One cross axle joins the airframe of a 31 g toy quadcopter to the cage that turns round it. Measured from its middle, it lies in a half-round bed of 2.3 mm that ends 10.7 mm out on each side. A slot in the bed, 1.7 mm wide and 4.6 across, must stop it endways. A cover holds it down at 13.6 mm. The cage runs on it in two blind bores of 2.5 mm, which bear from 39 mm outward and have their floors at 43 mm; the cage needs about 0.5 mm of end float. A drop puts 12 N across each end, or 24 N along the axle. It gets damp hands and dust, no oil. Mass counts, and so does price, at 200,000 a year.

Bending decides the material. The lever is longest when the load presses the axle into its bed: 30.3 mm from the bed's end to the middle of the bearing, so 12 N gives 364 N mm. On a 2.3 mm section (1.19 mm³) that is 305 MPa, beyond any plain plastic. Drawn 304 stainless wire takes it and does not rust. The axle weighs 2.9 g, which is a lot in this toy, but thinner wire would raise the stress with the inverse cube of the diameter.

The length of 85.5 mm leaves 0.5 mm between the two bore floors.

A collar of 4 x 1.6 mm at the middle fits the slot with 0.1 mm of play and passes on the 24 N. One blow between two dies upsets it from the wire and points the ends, so there is no ring to fit and no groove to weaken the section. Chamfers of 0.2 mm help the ends into the bores.

The model, in CadQuery:

```python
"""Axle."""

import cadquery as cq

BUSH_FLOOR = 43
AXLE_D, AXLE_CHAMFER = 2.3, 0.2
AXLE_COLLAR_D, AXLE_COLLAR_WIDTH = 4, 1.6  # upset on the axle's middle; it centres the airframe and takes a landing on the cage's tip
END_FLOAT = 0.5
AXLE_LENGTH = 2 * BUSH_FLOOR - END_FLOAT

collar = (
    cq.Workplane("XY")
    .cylinder(AXLE_COLLAR_WIDTH, AXLE_COLLAR_D / 2)
    .edges("%CIRCLE")
    .chamfer(AXLE_CHAMFER)
)

axle = (
    cq.Workplane("XY")
    .cylinder(AXLE_LENGTH, AXLE_D / 2)
    .edges("%CIRCLE")
    .chamfer(AXLE_CHAMFER)
    .union(collar)
)

result = axle
```
